A camera finds a surgical saw by four infrared lights, and this body carries them, their board and a battery. It comes off for gas sterilisation and must return to exactly the same place. Seen from the camera, with x rearward and y up, the lights stand at radii of 43, 43.5, 44.5 and 36.5 mm, at 47, 133.5, 228 and 311.5°; their board lies on the front face, z 0. A cover goes over the board, held from behind by four 2.2 mm tapping screws, 26 mm from the middle at the lights' angles. A CR2 cell, 15.6 by 27 mm, lies behind the middle, its front end at z 0, under a cap with an M20×1 thread. The saw's upright post has its axis at x -7, z -9 mm and a collar at y -44 mm. Above that its 8 mm end, 11.5 mm long, has two ground flats at right angles, 3.5 mm from the axis and facing rearward. An M5 cross screw enters it from the rear at y -39 mm. Build 400 a year.

Light weight and a true seat matter here, so I mill the body from aluminium 6061, mostly from the back, then tumble and nickel-plate it.

The front is a 3 mm plate: a disc of 21 mm radius with four arms 14.5 mm wide, one to each light. Four counterbored seats along the arms take screws for the cover. Behind the middle stands a tube 26 mm wide and 22.5 mm deep, bored 16 mm for the cell and threaded M20×1, with a plain mouth for the cap's seal.

A leg 12 mm thick goes down to the post's collar, which sets the height. Its end is milled from below with a square V. The cross screw draws the post's two flats into it, which fixes both place and angle without play. The V's corners are rounded, 1.6 mm at the apex and 2.3 mm at the sides, so that a cutter can reach them.

CAD program (OpenSCAD, mm):

```openscad
// Tracker body: x rearward, y up, z toward the camera, so UP below points to the camera and RIGHT points up.
//
// POST_X, POST_SCREW_Z, POST_COLLAR and POST_TOP are measured on the saw, whose z is up; TRACKER_AT is this body's origin there.

$fn = 96;
eps = 0.01;

// rotations that point z the given way
UP = [0, 0, 0];
AFT = [0, 90, 0];
FORE = [0, -90, 0];
RIGHT = [-90, 0, 0];
LEAD_IN = 0.3;
CLEAR_2 = 2.4;
CLEAR_5 = 5.5;
POST_X = 14;
POST_SCREW_Z = 41.5;
POST_COLLAR = [10, 34.5, 36.5];
POST_TOP = 48;
// the cross screw draws the post's two ground flats into a square V in the tracker
POST_FLAT = 3.5;
VEE_ROOM = 4.3;
VEE_CORNERS = [1.6, 2.3];  // apex, side
TRACKER_AT = [21, -9, 80.5];
DISC_R = 21;
ARM_W = 14.5;
ARMS = [[47, 43], [133.5, 43.5], [228, 44.5], [311.5, 36.5]];  // angle and radius of each marker
BACK_T = 3;
LEG = [[-14, -44], [1.5, -44], [7, -20], [7, -5], [-8, -5], [-14, -30]];
LEG_FRONT_HOLE = [6.8, 1];
LEG_T = 12;
LEG_SEAT_X = 2;
TUBE_D = 26;
TUBE_Z = -22.5;
TRACKER_SCREW_R = 26;
TRACKER_SCREW_SEAT = -1.2;
CELL_BORE = 16;
CELL_THREAD = 20;
CELL_THREAD_L = 7;
MARKERS = [for (a = ARMS) a[1] * [cos(a[0]), sin(a[0])]];
TRACKER_SCREWS = [for (a = ARMS) TRACKER_SCREW_R * [cos(a[0]), sin(a[0])]];

VEE_AT = [POST_X - TRACKER_AT[0], LEG[0][1], TRACKER_AT[1]];
VEE_DEPTH = POST_TOP - POST_COLLAR[2] + 0.3;
SCREW_Y = POST_SCREW_Z - TRACKER_AT[2];
SCREW_Z = TRACKER_AT[1];

// Stepped hole of [diameter, depth], narrowing as it deepens, with a lead-in chamfer.
module hole(at, way, steps, lead = 0) {
    translate(at) rotate(way) translate([0, 0, -eps]) {
        for (s = steps)
            cylinder(d = s[0], h = s[1] + eps);
        if (lead > 0)
            cylinder(d1 = steps[0][0] + 2 * (lead + eps), d2 = steps[0][0] - 2 * eps, h = lead + 2 * eps);
    }
}

module cross_outline() {
    offset(r = -2.5) offset(delta = 2.5) {
        circle(DISC_R);
        for (marker = MARKERS)
            hull() {
                circle(d = ARM_W);
                translate(marker) circle(d = ARM_W);
            }
    }
}

module leg_outline() {
    offset(r = -2.5) offset(delta = 2.5) {
        // only the two lower corners are round
        hull() {
            offset(r = 1.5) offset(delta = -1.5) polygon(LEG);
            polygon([for (i = [2:5]) LEG[i]]);
        }
        circle(d = TUBE_D - 2 * eps);  // just inside the tube
    }
}

module tube() {
    rotate_extrude()
        polygon([
            [0, -BACK_T / 2],
            [TUBE_D / 2, -BACK_T / 2],
            [TUBE_D / 2, TUBE_Z + 0.5],
            [(TUBE_D - 1) / 2, TUBE_Z],
            [0, TUBE_Z]
        ]);
}

// About the post: two walls for its flats, and room in front of it.
module vee_outline(grow = 0) {
    apex = VEE_CORNERS[0];
    side = VEE_CORNERS[1];
    mid_x = (POST_FLAT - VEE_ROOM) / sqrt(2);
    side_y = (POST_FLAT + VEE_ROOM) / sqrt(2) - side * sqrt(2);
    // centre x, y and radius of each corner's quarter turn, counterclockwise from the apex
    corners = [
        [(POST_FLAT - apex) * sqrt(2), 0, apex],
        [mid_x, side_y, side],
        [0, 0, VEE_ROOM],
        [mid_x, -side_y, side]
    ];
    steps = $fn / 4;
    polygon([
        for (i = [0:3], k = [0:steps])
            let (c = corners[i], a = 90 * (i + k / steps) - 45)
                [c[0] + (c[2] + grow) * cos(a), c[1] + (c[2] + grow) * sin(a)]
    ]);
}

module vee() {
    translate([0, 0, -eps]) linear_extrude(VEE_DEPTH + eps) vee_outline();
    // lead-in chamfer
    hull() {
        translate([0, 0, -eps]) linear_extrude(eps) vee_outline(LEAD_IN);
        translate([0, 0, LEAD_IN]) linear_extrude(eps) vee_outline(-eps);
    }
}

difference() {
    union() {
        translate([0, 0, -BACK_T]) linear_extrude(BACK_T) cross_outline();
        translate([0, 0, -BACK_T - LEG_T]) linear_extrude(LEG_T) leg_outline();
        tube();
    }

    hole([0, 0, TUBE_Z], UP, [
        [CELL_THREAD + 0.2, 2],
        [CELL_THREAD, CELL_THREAD_L + 1.5],
        [CELL_THREAD - 1, CELL_THREAD_L + 3.5],
        [CELL_BORE, -TUBE_Z + eps]
    ], lead = LEAD_IN);

    translate(VEE_AT) rotate(RIGHT) vee();

    hole([LEG_SEAT_X + 5, SCREW_Y, SCREW_Z], FORE, [
        [9.2, 5],
        [CLEAR_5, LEG_SEAT_X + 5 - LEG[0][0] + eps]
    ]);
    hole([LEG[0][0], SCREW_Y, SCREW_Z], AFT, [LEG_FRONT_HOLE]);

    for (p = TRACKER_SCREWS)
        hole([p[0], p[1], -BACK_T], UP, [
            [4.6, BACK_T + TRACKER_SCREW_SEAT],
            [CLEAR_2, BACK_T + eps]
        ]);
}
```
